On the carrier's steering knuckle, an upright post brings the steering force up from an arm below. The post needs tying to the rest of the knuckle at two levels, 234 and 310 mm above the ground, with the same part at both and on both sides of the machine.

Take the kingpin's axis as the origin, x outward and y along the machine. The kingpin's boss is a 50 mm steel cylinder at (0, 0). The post is 40 mm steel bar at (5, 58.3). The wheel's mounting plate, also steel, has its inner face at x = 25. All three are upright and run past both levels. The arm takes up to 4.5 kN along x, on a line at y = 165 and 134 mm above the ground, and passes it to the post. It is exposed to mud and stones. We need forty a year.

The push acts 100 mm below the lower level, and the levels are 76 apart. So the upper tie holds 4.5 x 100 / 76 = 5.9 kN and the lower one 10.4 kN. A flat web between the three neighbours carries this in its own plane, so I laser-cut it from 12 mm S355 and weld it to all of them.

Two edges are hollows, 50.2 and 40.2 in diameter, that sit on boss and post with 0.1 mm all round for the fit-up. The outer edge is straight and lands on the mounting plate for 30 mm. Inward, the web stops at x = -12, which makes it 37 wide. The push also acts 133 mm beyond the webs' middle. Even if the plate took none of that, the lower web would carry about 510 of the 600 N m, or 186 MPa against the steel's 355.

It has no folds or bevels, so the same piece turned over serves the other knuckle.

The part in build123d (millimetres):

```python
"""Knuckle rib. Ties the steering post to the kingpin's boss and the drive plate."""

import math
from build123d import *

def cos(angle):
    return math.cos(math.radians(angle))


HEAVY_T = 12
DRUM_PCD = 165
KING_BOSS_D = 50
STEER_POST_D = 40
DRUM_SCREW = DRUM_PCD / 2 * cos(45)
STEER_POST = ((KING_BOSS_D - STEER_POST_D) / 2, DRUM_SCREW)
Z = Vector(0, 0, 1)


def outline(points, radius=0, plane=Plane.XY):
    with BuildSketch(plane) as sketch:
        with BuildLine():
            Polyline(*points, close=True)
        make_face()
        if radius:
            fillet(sketch.vertices(), radius)
    return sketch.sketch


def holes(points, d):
    """Through holes along z."""
    with Locations(*points):
        Cylinder(d / 2, 1000, mode=Mode.SUBTRACT)


with BuildPart() as rib:
    extrude(outline([(-12, 15), (KING_BOSS_D / 2, 15), (KING_BOSS_D / 2, 45), (-12, 50)]), HEAVY_T, dir=Z)
    holes([(0, 0)], KING_BOSS_D + 0.2)
    holes([STEER_POST], STEER_POST_D + 0.2)

result = rib.part
```
